I need the fixed track for a row of balls in a small air slide. Two per slide, 6,000 a year.

Seventeen 2.5 mm balls roll along it in a cage. Take the line through their centres as datum. The aluminium wall that holds the track has its face 0.6 mm outboard of that line. You can sink into the wall by up to 2.5 mm, and reach 2.5 mm above and below the line. End to end there is 110.6 mm between a cover and a plate. The cage has a rib that reaches 0.85 mm outboard of the line and is 1.2 mm wide there; it must run free.

The row takes 962 N sideways, and also load from above and below. Balls come in from the end. On one side of the slide, set screws push the track toward the balls from behind. Dry indoor air, 0 to 60 °C.

Each ball carries 962 / 17 = 57 N, far too much for the aluminium wall at a point contact, so the track is 100Cr6, hardened through. It is milled from drawn flat bar while soft, then ground on its seat faces and in the groove.

The groove is a gothic arch of two 1.35 mm radii. It touches each ball at 45° above and below, so one row takes side, upward and downward load, with 40 N per contact under the side load. A 1 mm wide relief at the root gives the grinding wheel room, and the cage's rib clears the arch by about 0.3 mm each side.

The strip is 2.3 × 4.4 × 110.5 mm. Under the relief 1.4 mm of steel remains to take the set screws' push. Chamfers of 0.3 mm on the back edges clear the corners of the seat. A conical lead-in at each end lets the balls enter without catching.

The part in CadQuery (millimetres):

```python
"""Raceway. Lies along y about its middle, with the grooved face at x = 0, flush with the wall; the line through the ball centres is at x = 0.6, z = 0."""

import math
import cadquery as cq

LEAD = 0.3
LENGTH = 111.6
BALL_D = 2.5
GUIDE_GAP = 1.2
ARCH_R, RELIEF_W, RELIEF_DEPTH, BALL_LEAD_R = 1.35, 1, 0.9, 1.4
ARCH_OFFSET = (ARCH_R - BALL_D / 2) * math.sqrt(0.5)
RACE_T = 2.3
RACE_H = 4.4
STOPPER_T = 1
RACE_L = LENGTH - STOPPER_T - 0.1


def ball_groove():
    """A gothic arch round a ball at the origin, with a grinding relief at its root, which lies toward +x."""
    lower, upper = (
        cq.Workplane("XZ").moveTo(-ARCH_OFFSET, z).circle(ARCH_R).extrude(RACE_L / 2, both=True)
        for z in (-ARCH_OFFSET, ARCH_OFFSET)
    )
    relief = cq.Workplane("XY").box(
        GUIDE_GAP / 2 + RELIEF_DEPTH, RACE_L, RELIEF_W, centered=(False, True, True)
    )
    return lower.intersect(upper).union(relief)


top, back = RACE_H / 2, -RACE_T
raceway = (
    cq.Workplane("XZ")
    .polyline([(0, top), (back + LEAD, top), (back, top - LEAD), (back, LEAD - top), (back + LEAD, -top), (0, -top)])
    .close()
    .extrude(RACE_L / 2, both=True)
    .cut(ball_groove().rotate((0, 0, 0), (0, 1, 0), 180).translate((GUIDE_GAP / 2, 0, 0)))
)

# Lead-ins for the balls
lead_in = (
    cq.Workplane("XY")
    .polyline([(0, 0), (0, BALL_LEAD_R), (-BALL_LEAD_R, 0)])
    .close()
    .revolve(360, (0, 0, 0), (1, 0, 0))
)
for y in (-RACE_L / 2, RACE_L / 2):
    raceway = raceway.cut(lead_in.translate((0, y, 0)))

result = raceway
```
